The left front bay of a printing machine's cabinet needs a removable closure. Dealers take it off to reach the electrics.

Requirements:
- It fills an opening 412 mm wide and 550 mm high in a welded frame of square tube.
- Behind each upright edge stands a steel strip, 40 mm wide and 4.8 mm thick, which may be tapped. Its face lies 1.5 mm behind the frame's outer face, and the panel should end flush with the frame.
- Welded and coated frames vary a little, so the panel must still go in.
- An M5 earth stud is to be welded to its inside.
- It bears no load, and needs a finish that can be wiped clean of ink.
- Quantity: 360 a year.

The recess of 1.5 mm suits a flat sheet, so the panel is 1.52 mm DC01 steel, laser-cut, with no bends. Low-carbon steel takes the welded stud, and powder coating follows, with the stud masked so that the earth wire's terminal meets bare metal.

It measures 410 × 548 mm. That leaves 1 mm on every side for the frame's variation and the coating. The corners are R2, so they are not sharp in the hand.

Four M5 button screws hold it, one near each corner, 366 mm apart across and 504 mm in height. That puts each 23 mm from the opening's edges, near the middle of the strip behind it. The holes are 7 mm. The usual 5.5 mm would let the panel shift only 0.25 mm each way on its screws. That is too little: the strips are welded to the frame and their threads stray with it, so a panel that goes into its opening might still not take its screws. The 7 mm holes give 1 mm each way, as much as the gap round the panel, and the 9.5 mm screw heads still cover them. The model below lacks the earth stud.

The part in build123d (millimetres):

```python
"""Side panel."""

import math
from build123d import *

SHEET = 1.52
PITCH = {4: 0.7, 5: 0.8, 6: 1, 8: 1.25, 10: 1.5, 12: 1.75, 16: 2}  # metric coarse
CABINET_W, CABINET_D, DECK_Z, FRAME_Z = 1000, 1200, 740, 90
MIDDLE = CABINET_W / 2
TUBE = 50
INSIDE_W = CABINET_W - 2 * TUBE
OPENING_H = DECK_Z - FRAME_Z - 2 * TUBE
OPENING_Z = (DECK_Z + FRAME_Z) / 2
MID_POST_Y = 487
PANEL_GAP = 1
PANEL_SCREW_IN = 23
PANEL_HOLE = 7  # for M5: the panel shifts as far on its screws as in its opening
LEFT = (-1, 0, 0)
RIGHT = (1, 0, 0)
FRONT = (0, -1, 0)
REAR = (0, 1, 0)
UNDER = (Align.CENTER, Align.CENTER, Align.MAX)
CUT, HERE, BOTH = Mode.SUBTRACT, Location(), (-1, 1)


def facing(point, way, x=None):
    """A place at that point whose z points that way."""
    return Plane(point, x_dir=x or (REAR if abs(way[0]) > 0.9 else RIGHT), z_dir=way).location


def grid(a, b):
    return [(i * a / 2, j * b / 2) for i in BOTH for j in BOTH]


BAYS = [(TUBE, MID_POST_Y - TUBE / 2), (MID_POST_Y + TUBE / 2, CABINET_D - TUBE)]
BAY_W = [b - a for a, b in BAYS] + [INSIDE_W]
LEFT_BAYS = [facing((0, sum(bay) / 2, OPENING_Z), LEFT, FRONT) for bay in BAYS]  # z out of the cabinet, y up
RIGHT_BAYS = [facing((CABINET_W, sum(bay) / 2, OPENING_Z), RIGHT, REAR) for bay in BAYS]
REAR_BAY = facing((MIDDLE, CABINET_D, OPENING_Z), REAR, LEFT)
OPENINGS = [*zip(LEFT_BAYS, BAY_W), *zip(RIGHT_BAYS, BAY_W), (REAR_BAY, INSIDE_W)]


class Screws:
    """Like screws, on the outer faces of what they hold (z out of the work). grip: from there to the thread; sunk: depth of the counterbore."""

    def __init__(self, size, length, grip, faces, points=((0, 0),), sunk=0, head="cap"):
        self.size, self.length, self.grip, self.sunk = size, length, grip, sunk
        self.places = [face * Pos(*point) for face in (faces if isinstance(faces, list) else [faces]) for point in points]
        self.name = f"{'Screw' if head == 'cap' else 'Button screw'} M{size}x{length}"
        self.standard = f"{'ISO4762' if head == 'cap' else 'ISO7380'} M{size}x{length}"
        self.head, self.thread = head, math.ceil(length + sunk - grip + 1.5 * PITCH[size])


PANEL_SCREWS = [Screws(5, 8, SHEET, at, grid(w - 2 * PANEL_SCREW_IN, OPENING_H - 2 * PANEL_SCREW_IN), head="button") for at, w in OPENINGS]


def bore(d, depth, *places, at=HERE):
    """Holes into the faces at those places; at is where the piece stands."""
    with Locations(*[at.inverse() * place for place in places]):
        Cylinder(d / 2, depth, align=UNDER, mode=CUT)


def panel_blank(opening):
    """A panel for that opening, with its four screw holes."""
    at, width = OPENINGS[opening]
    with BuildSketch() as outline:
        RectangleRounded(width - 2 * PANEL_GAP, OPENING_H - 2 * PANEL_GAP, 2)
    extrude(outline.sketch, -SHEET)
    bore(PANEL_HOLE, SHEET, *PANEL_SCREWS[opening].places, at=at)


with BuildPart() as panel:
    panel_blank(0)

result = panel.part
```
